On a mower whose cutting deck is raised by two electric actuators, one per side, this part ties the left and right lift cranks together so that the deck can't rise crooked. The cranks are 8 mm steel plates whose inner faces stand 514.5 mm either side of the machine's centre; each offers a round lobe of 52 mm diameter, centred 48 mm behind and 10 mm above its pivot, and they swing through 44°. If one side jams, the other actuator still pushes with 1,500 N on a lever of up to 100 mm. The machine is washed down and works in wet grass, and 400 are needed a year.

The hard case is torsion: 1,500 N × 0.1 m = 150 N m from one crank to the other.

A tube does this with the least steel. I use 30 mm mild steel tube with 3 mm wall, sawn square to 1,029 mm so that it fits between the cranks' inner faces and is welded to both. The shear stress is 150,000 / 3,130 = 48 MPa. Over that length it twists by about 2.4° at most, so the deck stays nearly level even with one side jammed. It weighs 2.1 kg, where a solid bar of the same diameter would weigh 5.7.

The lobe is 52 mm across, which leaves 11 mm of plate round the tube for the weld.

Welding closes both ends, and the trapped air would blow through the last of the seam. A 5 mm hole through one wall at mid-length lets it out. Left open, the hole would let wash water in, to rust the bare bore, so I close it with a 5 mm rubber plug once the rod is welded in and painted.

The model, in CadQuery:

```python
"""Cross rod."""

import cadquery as cq

TUBE_WALL = 3
VENT_D = 5
LINK_X = 514.5
CROSS_D = 30

result = (
    cq.Workplane("XY", origin=(0, 0, -LINK_X))
    .circle(CROSS_D / 2)
    .circle(CROSS_D / 2 - TUBE_WALL)
    .extrude(2 * LINK_X)
)

# vent for welding; takes a rubber plug after painting
vent = cq.Workplane("YZ").circle(VENT_D / 2).extrude(CROSS_D)
result = result.cut(vent)
```
